We need the pivot for the cam sleeve of a tool post. It must also carry the clamping nut's load past that sleeve, which has to stay free to turn with 0.1 to 0.25 mm of end play when the nut is tight.

Heights are from the floor the sleeve stands on. The floor is 10 mm thick, tapped M20 x 1 and countersunk to 20.4 mm. The sleeve has a 24 mm bore up to 61.3, chamfered 0.5 at that end, then a 28.4 mm recess with a 0.8 corner radius to its top at 65.3. Grease enters through its wall, by a hole whose lower edge is at about 50. A 14.3 mm stud passes through the middle. The nut has a 32 mm flange and a 15 mm countersunk mouth, must not touch the sleeve, and presses with 36 kN. Slackening it must not unscrew this part. Quantity: 3,000 a year.

I turn it from 42CrMo4, drill it 14.5 for the stud, harden it to 40 HRC and blacken it. Journals and shoulder are then ground in one holding, so that they run true to each other.

The journal is 23.96, which gives 0.04 play. The head's underside is at 61.5, 0.2 above the sleeve's ledge. Under 36 kN the tube shortens by 36,000 x 66.5 / (286 x 210,000) = 0.04, so 0.16 is left.

The head, 28 across, ends level with the sleeve. A boss 1.2 high lifts the nut clear and narrows to 20 at the top, so the nut rubs at a mean radius of 8.75. The shoulder on the floor grips at 11.1, and at equal friction the nut slips first.

The M20 x 1 end is 9 long and stays inside the floor. A shallow waist from 33 to 51 stores grease and just reaches the filling hole. Two 4.2 mm notches in the head take a face spanner.

The model, in FreeCAD:

```python
"""Centre tube."""

import math

import FreeCAD as App
import Part
from FreeCAD import Vector

body_h = 57
edge = 0.5                # broken edges
floor_h = 10
cap_h = 18
cap_gap = 0.3             # from the body's top to the cap, the sleeve's wide upper end
run_play = 0.04           # tube in the sleeve
sleeve_bore = 24
sleeve_len = body_h - floor_h + cap_gap
recess_depth = 4
tube_d, tube_bore = sleeve_bore - run_play, 14.5
tube_thread, tube_pitch, tube_thread_len = 20, 1, 9     # M20 x 1
grease_from, grease_to = 33, 51         # grease store between the two journals
head_d = 28               # flush in the cap
boss_d, boss_top_d, boss_h = 24, 20, 1.2    # the nut bears on a smaller circle than the shoulder, so that it slips first
end_play = 0.2            # of the sleeve under the tube's head; 0.1 to 0.25 with the nut tight
head_z = sleeve_len + cap_h - recess_depth + end_play
tube_len = sleeve_len + cap_h + boss_h
notch_circle, notch_w, notch_depth = 24, 4.2, 3.5       # for a face spanner with 4 mm pins, which pass inside the cap's recess
relief_pitches, relief_under = 2, 0.7   # thread reliefs: length and depth in pitches
neck_w, neck_depth, neck_r = 2, 0.3, 0.8    # run-out for the grinding wheel at a shoulder


def turned(*points, necks=()):
    """The section of a turned piece, from (radius, z); necks: the corners that have a radius."""
    edges = []
    start = Vector(points[0][0], 0, points[0][1])
    for r, z in points[1:]:
        corner = Vector(r, 0, z)
        if (r, z) in necks:     # under a shoulder, drawn upward and then outward
            below = corner + Vector(0, 0, -neck_r)
            beside = corner + Vector(neck_r, 0, 0)
            inset = neck_r * (1 - math.sqrt(0.5))
            middle = corner + Vector(inset, 0, -inset)
            edges.append(Part.LineSegment(start, below).toShape())
            edges.append(Part.Arc(below, middle, beside).toShape())
            start = beside
        else:
            edges.append(Part.LineSegment(start, corner).toShape())
            start = corner
    edges.append(Part.LineSegment(start, Vector(points[0][0], 0, points[0][1])).toShape())
    return Part.Face(Part.Wire(edges))


def threaded_end(d, pitch, length):
    """(radius, distance from the shoulder) along a threaded end with its relief and chamfer."""
    relief, deep = relief_pitches * pitch, relief_under * pitch
    return [(d / 2 - deep, 0), (d / 2 - deep, relief - deep), (d / 2, relief), (d / 2, length - deep), (d / 2 - deep, length)]


def run_out(d, shoulder, side):
    """(radius, z) along the groove for the grinding wheel, from a shoulder upward (1) or downward (-1)."""
    root = d / 2 - neck_depth
    return [(root, shoulder), (root, shoulder + side * neck_w), (d / 2, shoulder + side * (neck_w + neck_depth))]


grease_store = [(tube_d / 2, grease_from), (tube_d / 2 - neck_depth, grease_from + 1), (tube_d / 2 - neck_depth, grease_to - 1), (tube_d / 2, grease_to)]

foot = [(r, -z) for r, z in threaded_end(tube_thread, tube_pitch, tube_thread_len)]
neck = run_out(tube_d, head_z, -1)
section = turned((tube_bore / 2, -tube_thread_len), *foot[::-1], (tube_d / 2, 0), *grease_store, *neck[::-1], (head_d / 2 - edge, head_z),
                 (head_d / 2, head_z + edge), (head_d / 2, tube_len - boss_h), (boss_d / 2, tube_len - boss_h),
                 (boss_top_d / 2, tube_len), (tube_bore / 2, tube_len), necks=(foot[0], neck[0]))
tube = section.revolve(Vector(0, 0, 0), Vector(0, 0, 1), 360)

# a notch with a round inner end, open to the outside
inner, outer, half = notch_circle / 2, head_d, notch_w / 2
a = Vector(inner, half, tube_len)
b = Vector(inner, -half, tube_len)
c = Vector(outer, -half, tube_len)
d = Vector(outer, half, tube_len)
outline = Part.Wire([
    Part.Arc(a, Vector(inner - half, 0, tube_len), b).toShape(),
    Part.LineSegment(b, c).toShape(),
    Part.LineSegment(c, d).toShape(),
    Part.LineSegment(d, a).toShape(),
])
notch = Part.Face(outline).extrude(Vector(0, 0, -notch_depth))
tube = tube.cut(notch)
tube = tube.cut(notch.rotated(Vector(0, 0, 0), Vector(0, 0, 1), 180))

result = tube
Part.show(result)
```
